At the end away from the motor, a ball screw runs in a 26 x 8 mm ball bearing that must be free to slide lengthwise as the slide warms up, with its axis 41 mm above the base's underside. The holder stands on two seats 12 high, between shoulders 90 mm apart and 3 high; the base has M5 threads at ±32.5 from the centre plane, 6 mm in from its end, and a pocket in its floor, which is 10 high. The pocket is open to that end, 52 wide with inner corners of radius 11, 7 above the underside and 12.1 long. An end plate is screwed on with M6 at ±41, 57 high, and in a crash two buffers press the holder towards it at ±36, 54 high, with an estimated 6 kN in all; 1,200 are needed a year.

The bearing's height and its place across the slide matter most, so foot, side register and bearing seat are cut in one set-up, from 6061. The register is 89.9 wide, which leaves 0.1 mm between the shoulders. The seat is a plain 26 H7 bore right through, without a shoulder, so the outer ring can slide.

The block is 12 mm thick, enough for the 8 mm bearing and for the two 5.5 mm holes that run down through its full height to the M5 threads. A tongue below the foot drops into the base's pocket and stops the block when it is pushed in over its bearing.

The foot alone is too short to resist 6 kN at 42 mm above it. The M6 threads go right through and tie the block to the end plate, which backs it. That joint is to be tested.

The part in build123d (millimetres):

```python
"""Floating support."""

import math
from build123d import *

CLEAR = {3: 3.4, 4: 4.5, 5: 5.5, 6: 6.6}
BREAK = 0.5  # chamfer on plates' edges and on the mouths of seats
MOUTH = 0.3  # chamfer on tapped and reamed holes
SET_PLAY = 0.1  # of the floating support, between the rails' shoulders and behind its tongue
GAP = 1  # between the tongue and the pocket's floor
AXIS_Z = 41  # height of the screw's axis over the base's underside
SEAT_Z = 12
STOP_Z = 7
HIGH_SCREWS = (41, 57)
RAIL_X = 37.5
RAIL_W = 15
SHOULDER_X = RAIL_X + RAIL_W / 2
FLOATING_D = 26
BEARER_X = 46.5  # half width of the block
SUPPORT, SUPPORT_TOP, SUPPORT_KNEES, SUPPORT_SCREW_X = 12, 63, (19, 25), 32.5
REGISTER_X = SHOULDER_X - SET_PLAY / 2
TONGUE_X, TONGUE_ROOT = 12, 17
UP = (0, 0, 1)
AFT = (0, 1, 0)
SIDES = (-1, 1)


def mirrored(half):
    return half + [(-x, z, r) for x, z, r in reversed(half)]


def support_outline():
    return mirrored([(TONGUE_X, STOP_Z + GAP, 1), (TONGUE_ROOT, SEAT_Z, 10), (REGISTER_X, SEAT_Z, 1), (REGISTER_X, SUPPORT_KNEES[0], 10),
                     (BEARER_X, SUPPORT_KNEES[1], 10), (BEARER_X, SUPPORT_TOP, 4)])


def outline(corners):
    """A sketch through the corners, each rounded to its radius."""
    with BuildSketch(mode=Mode.PRIVATE) as sketch:
        Polygon(*[corner[:2] for corner in corners], align=None)
        for radius in sorted({r for _, _, r in corners if r}):
            spots = [corner[:2] for corner in corners if corner[2] == radius]
            fillet([v for v in sketch.vertices() if any(math.dist((v.X, v.Y), spot) < 1e-6 for spot in spots)], radius)
    return sketch.sketch


def pair(x, y, z):
    return [(s * x, y, z) for s in SIDES]


def support_holes(z):
    return pair(SUPPORT_SCREW_X, SUPPORT / 2, z)


def face_holes(place, y):
    return pair(place[0], y, place[1])


def facing(places, out):
    return Locations(*[Plane(place, z_dir=out).location for place in places])


def chamfered(places, out, d, depth, mouth=MOUTH):
    """A reamed or bored seat, or a thread that runs through, with its lead-in."""
    with facing(places, out):
        CounterSinkHole(d / 2, d / 2 + mouth, depth, 90)


def plain(places, out, d, depth):
    with facing(places, out):
        Hole(d / 2, depth)


with BuildPart() as part:
    extrude(Plane.XZ * outline(support_outline()), amount=SUPPORT, dir=AFT)
    chamfer(part.faces().sort_by(Axis.Y)[-1].edges(), BREAK)
    chamfered([(0, SUPPORT, AXIS_Z)], AFT, FLOATING_D, SUPPORT, BREAK)
    chamfered(face_holes(HIGH_SCREWS, SUPPORT), AFT, 6, SUPPORT)
    plain(support_holes(SUPPORT_TOP), UP, CLEAR[5], SUPPORT_TOP - SEAT_Z)

result = part.part
```
